At each arm's end this part carries a drone motor and encloses its speed controller. x runs outward from the motor's axis, z up from the arm's axis.

Below: a clamp's flat top at z = 22, 58 mm wide, from x = -42 to 46, with clearance holes for M3 at x = -30 and 24, y = ±24.5. Above: the motor's foot at z = 47, with four M4 threads on a 40 mm circle at 45 degrees and a 30 mm pilot, 2.5 long. A lead cover sits on top from x = -86 to -55, held by M3 screws at x = -71, y = ±24.5.

The potted controller is 65 x 54 x 21 mm, can be notched at its edges, and must shed heat. It lies inboard, with its plugs facing outward. Its leads rise through a 20 x 18 mm opening at x = -71. Thrust is 160 N upward and torque 6.6 N m. Spray, daily hosing. 1,200 a year.

Motor, controller and clamp line up in one open-bottomed box, milled from 6061. The metal roof carries the motor and takes the controller's heat. A die-casting mould would be hard to repay at 1,200 a year.

The box is 132 x 58 x 25 mm. It reaches inboard of the clamp to x = -86 to take the controller, and leaves the outboard end free for plugs. The walls are 1.6 mm and the roof 2.5, the length of the motor's pilot, which a 30.1 mm bore centres. The motor's four screws pass up through the roof.

Six M3 threads, four from below and two from above, sit where the wall thickens inward, with at least 2 mm of metal between thread and room. Inside corners have a 4.5 mm radius, so an 8 mm cutter can clear the 22.5 mm deep pocket. The lead opening lies inboard of the motor's foot.

CAD program (CadQuery, mm):

```python
"""Pod housing."""

import math
import cadquery as cq

CLEAR = {3: 3.4, 4: 4.5, 5: 5.5, 6: 6.6}  # clearance holes
PITCH = {3: 0.5, 4: 0.7, 5: 0.8, 6: 1}
LEAD_IN = 0.4
CLAMP_X1 = 46
CLAMP_TOP = 22
POD_W, POD_SCREW_Y, POD_SCREW_X = 58, 24.5, (-30, 24)
HOUSING_X0, HOUSING_TOP, HOUSING_WALL, HOUSING_ROOF, HOUSING_ROUND, ROOM_ROUND, HOUSING_TAP = -86, 47, 1.6, 2.5, 6, 4.5, 7
COVER_SCREW_X = -71
LEAD_SLOT_X, LEAD_SLOT_L, LEAD_SLOT_W = -71, 20, 18
BASE_PILOT = 30
BASE_PCD = 40
BOSS_R = 3.5


def tapped(d, depth):
    """A blind tapped hole: the thread at its major diameter, and the tap drill three pitches deeper with its point."""
    core, end = (d - PITCH[d]) / 2, depth + 3 * PITCH[d]
    return (
        cq.Workplane("XZ")
        .polyline([(0, 0), (d / 2, 0), (d / 2, depth), (core, depth), (core, end), (0, end + core * math.tan(math.radians(20)))])
        .close()
        .revolve(360, (0, 0), (0, 1))
    )


POD_SCREWS = [(x, side * POD_SCREW_Y) for x in POD_SCREW_X for side in (1, -1)]
COVER_SCREWS = [(COVER_SCREW_X, side * POD_SCREW_Y) for side in (1, -1)]


def housing_room():
    """The speed controller's room: the wall thickens round each screw."""
    x0, x1 = HOUSING_X0 + HOUSING_WALL, CLAMP_X1 - HOUSING_WALL
    wall = POD_W / 2 - HOUSING_WALL
    # each boss runs into the wall through a round on either side
    drop = POD_SCREW_Y - (wall - ROOM_ROUND)
    spread = math.sqrt((BOSS_R + ROOM_ROUND) ** 2 - drop**2)
    share = BOSS_R / (BOSS_R + ROOM_ROUND)
    touch_x, touch_y = spread * share, POD_SCREW_Y - drop * share

    half = (
        cq.Workplane("XY", origin=(0, 0, CLAMP_TOP))
        .moveTo(x0, 0)
        .lineTo(x0, wall - ROOM_ROUND)
        .tangentArcPoint((x0 + ROOM_ROUND, wall), relative=False)
    )
    for x in sorted((COVER_SCREW_X, *POD_SCREW_X)):
        half = (
            half.lineTo(x - spread, wall)
            .tangentArcPoint((x - touch_x, touch_y), relative=False)
            .tangentArcPoint((x + touch_x, touch_y), relative=False)
            .tangentArcPoint((x + spread, wall), relative=False)
        )
    return (
        half.lineTo(x1 - ROOM_ROUND, wall)
        .tangentArcPoint((x1, wall - ROOM_ROUND), relative=False)
        .lineTo(x1, 0)
        .close()
        .extrude(HOUSING_TOP - CLAMP_TOP - HOUSING_ROOF)
        .mirror("XZ", union=True)
    )


housing = (
    cq.Workplane("XY", origin=((HOUSING_X0 + CLAMP_X1) / 2, 0, CLAMP_TOP))
    .box(CLAMP_X1 - HOUSING_X0, POD_W, HOUSING_TOP - CLAMP_TOP, centered=(True, True, False))
    .edges("|Z")
    .fillet(HOUSING_ROUND)
    .cut(housing_room())
)

roof = cq.Workplane("XY", origin=(0, 0, HOUSING_TOP))
pilot = roof.circle(BASE_PILOT / 2 + 0.05).extrude(-HOUSING_ROOF)
lead_slot = (
    roof.center(LEAD_SLOT_X, 0)
    .rect(LEAD_SLOT_L, LEAD_SLOT_W)
    .extrude(-HOUSING_ROOF)
    .edges("|Z")
    .fillet(5)
)
motor_holes = (
    cq.Workplane("XY", origin=(0, 0, HOUSING_TOP))
    .polarArray(BASE_PCD / 2, 45, 360, 4)
    .circle(CLEAR[4] / 2)
    .extrude(-HOUSING_ROOF)
)
housing = housing.cut(pilot).cut(lead_slot).cut(motor_holes)

# the pilot bore has the largest round edge of the top
housing = housing.faces(">Z").edges(cq.selectors.RadiusNthSelector(-1)).chamfer(LEAD_IN)

tap = tapped(3, HOUSING_TAP)
for x, y in POD_SCREWS:
    housing = housing.cut(tap.translate((x, y, CLAMP_TOP)))
tap_down = tap.rotate((0, 0, 0), (1, 0, 0), 180)
for x, y in COVER_SCREWS:
    housing = housing.cut(tap_down.translate((x, y, HOUSING_TOP)))

result = housing
```
